In a robot joint this hub carries torque from the reducer's flexible cup to the next link. Heights are from the link's face, angles from its dowel.

- Link: bore Ø75 H7, 2 deep; twelve M4 screws on Ø67, first at 15°, reaching 8 mm in; Ø4 dowel on Ø67; cable opening Ø48.
- Shaft seal for Ø75, at 2.5 to 7.5 mm.
- Crossed roller bearing: bore 60, at 10 to 23 mm, inner-ring shoulder up to Ø72. A ring nut, 60 × 0.75, clamps it at 23 to 26.8 mm.
- Cup's boss: Ø40, seat at 24.5 mm; eight M6 screws on Ø30 at 22.5°, reaching 8.5 mm in; four Ø4 holes on Ø34 at 0°.
- Cable tube Ø18.64 on the axis, 15 inside, starting at 7.5 mm; a grommet, Ø19 seat, 4 long, in front.
- Peak 200 N m; greased on the cup's side.
- 1,500 a year.

One piece does it all, because every extra joint between cup and link would add runout and another screw circle. It is turned from C45, which gives the seal a hard enough track and holds fine threads.

From the link inward there is a Ø74.96 hub that is both pilot and seal track, a Ø72 shoulder, the Ø59.99 bearing seat, and the nut's thread behind a relief groove. The nut presses the inner ring whatever its exact width.

The M6 screws at 10 kN give 8 × 10,000 × 0.15 × 0.015 = 180 N m by friction, short of the 200 peak. So I drill four Ø4 holes, 5 deep, for spring pins shared with the cup. The boss sits in a recess 2.3 deep, which centres it.

The cable tube is pressed into a Ø18.6 bore against a 1 mm web, with the grommet's seat on the web's other side. Toward the link the middle is recessed to Ø48, so that the wires have room to spread.

CAD program (FreeCAD, mm):

```python
"""Large output flange. The link's face is drawn at z = -13, with the cup toward +z and the dowel on +x; the result stands in its place in the arm, with that face at z = 96."""

import math
import FreeCAD as App
import Part
from FreeCAD import Vector

BASE_HEIGHT = 109  # floor to the first ring
PITCH = {2.5: 0.45, 3: 0.5, 4: 0.7, 6: 1, 8: 0.5, 10: 1.5}  # M8 is the tool socket's fine thread
LEAD = 0.5  # lead-in chamfer
EDGE = 0.3  # broken edge
PLAY, CLOSE = 0.04, 0.01  # off a spigot that slides in or is bonded; off those that centre the roller bearing and the gear, as ISO g6
NUT_RELIEF = 1.3
BOSS_RECESS = 2.3
PILOT = 2  # how far a link reaches over the hub that it is screwed to


class LARGE:
    """Base, shoulder and elbow joints."""
    hub_d, face_z, way_d = 75, -13, 48  # output hub
    screw, screws, link_pcd, dowel = 4, 12, 67, 4
    roller = (60, 90, 13, 74.2, 4.9)  # crossed roller bearing: bore, outside, width, pitch circle, roller
    roller_z = -3
    cup_z, boss_d, boss_t, boss_pcd, boss_screw = 11.5, 40, 6, 30, (6, 16)  # strain wave set 25
    tube_d, tube_bore = 19, 15
    boss_pins = 4

    # levels that follow from those above
    roller_end = roller_z + roller[2]
    thread_z, flange_end = roller_end - 0.3, cup_z + BOSS_RECESS  # the ring nut's thread
    nose_z = face_z + PILOT + 0.5
    grommet_d = tube_bore + 4


BOSS_WASHER_T, DOWEL_L, DOWEL_OUT, GROMMET_L = 1.52, 8, 3, 4
TUBE_SEAT, TUBE_STOP = 0.4, 1  # off the cable tube, where it is pressed in, and the web that it stops on
BOSS_PIN = (4, 10, 0.8)
BOSS_PIN_PCD = 34


def polar(r, angle):
    return r * math.cos(math.radians(angle)), r * math.sin(math.radians(angle))


def circle_of(pcd, count, first=None):
    """A bolt circle; it starts half a pitch from +x unless told otherwise."""
    return [polar(pcd / 2, (180 / count if first is None else first) + k * 360 / count) for k in range(count)]


def chamfered(outline):
    """Corners (diameter, z) or (diameter, z, chamfer) of a turned outline, as points in the XZ plane."""
    corners, points = [Vector(c[0] / 2, 0, c[1]) for c in outline], []
    for k, corner in enumerate(corners):
        if len(outline[k]) > 2:
            for side in (corners[k - 1], corners[(k + 1) % len(corners)]):
                points.append(corner + (side - corner).normalize() * outline[k][2])
        else:
            points.append(corner)
    return points


def turned(outline):
    """Revolves an outline about z."""
    points = chamfered(outline)
    section = Part.Face(Part.makePolygon(points + [points[0]]))
    return section.revolve(Vector(0, 0, 0), Vector(0, 0, 1), 360)


def drilled(kind, at, z, way, d, depth, through=False):
    """Cutters for holes from level z along way (1 or -1). A blind thread's tap drill goes two pitches further."""
    cutters = []
    for x, y in at:
        start, direction = Vector(x, y, z), Vector(0, 0, way)
        cutters.append(Part.makeCylinder(d / 2, depth, start, direction))
        if kind == "tap" and not through:
            cutters.append(Part.makeCylinder((d - PITCH[d]) / 2, depth + 2 * PITCH[d], start, direction))
        if kind == "ream" and not through:
            cutters.append(Part.makeCylinder(d / 2 - 0.1, depth + 0.6, start, direction))
    return cutters


def hub_holes(s, depth):
    """Threads and dowel hole of an output hub or a tube's end."""
    return (drilled("tap", circle_of(s.link_pcd, s.screws), s.face_z, 1, s.screw, depth, True)
            + drilled("ream", [(s.link_pcd / 2, 0)], s.face_z, 1, s.dowel, DOWEL_L - DOWEL_OUT))


def thread_depth(d, reach):
    """A blind thread ends two pitches past its screw's tip."""
    return round(reach + 2 * PITCH[d], 1)


def boss_screws(s):
    return circle_of(s.boss_pcd, 8)


def boss_pins(s):
    return circle_of(BOSS_PIN_PCD, s.boss_pins, 0)


def nut_relief(s):
    """The groove under the ring nut's thread: floor, from, to."""
    return s.roller[0] - 1.2, s.thread_z - NUT_RELIEF, s.thread_z


def output_flange(s):
    """One steel hub from the flexspline's boss to the next link; it carries the seal's track, the roller bearing with its ring nut, and the cable tube."""
    hub, seat, rim = s.hub_d - PLAY, s.roller[0] - CLOSE, round(s.roller[3] - 2)
    end, web = s.flange_end, s.nose_z + GROMMET_L
    relief, low, high = nut_relief(s)
    d, length = s.boss_screw
    outline = [
        (s.way_d, s.face_z, EDGE),
        (hub, s.face_z, LEAD),
        (hub, s.roller_z - 0.5, LEAD),
        (rim, s.roller_z - 0.5),
        (rim, s.roller_z),
        (seat, s.roller_z),
        (seat, low),
        (relief, low),
        (relief, high),
        (seat, high),
        (seat, end, LEAD),
        (s.boss_d, end, EDGE),
        (s.boss_d, s.cup_z),
        (s.tube_d - TUBE_SEAT, s.cup_z, LEAD),
        (s.tube_d - TUBE_SEAT, web + TUBE_STOP),
        (s.tube_bore, web + TUBE_STOP),
        (s.tube_bore, web),
        (s.grommet_d, web),
        (s.grommet_d, s.nose_z, EDGE),
        (s.way_d, s.nose_z),
    ]
    holes = hub_holes(s, s.roller_z - s.face_z)
    holes += drilled("tap", boss_screws(s), s.cup_z, -1, d, thread_depth(d, length - s.boss_t - BOSS_WASHER_T))
    holes += drilled("drill", boss_pins(s), s.cup_z, -1, BOSS_PIN[0], BOSS_PIN[1] / 2)
    return turned(outline).cut(holes).removeSplitter()


result = output_flange(LARGE).translated(Vector(0, 0, BASE_HEIGHT))
Part.show(result)
```
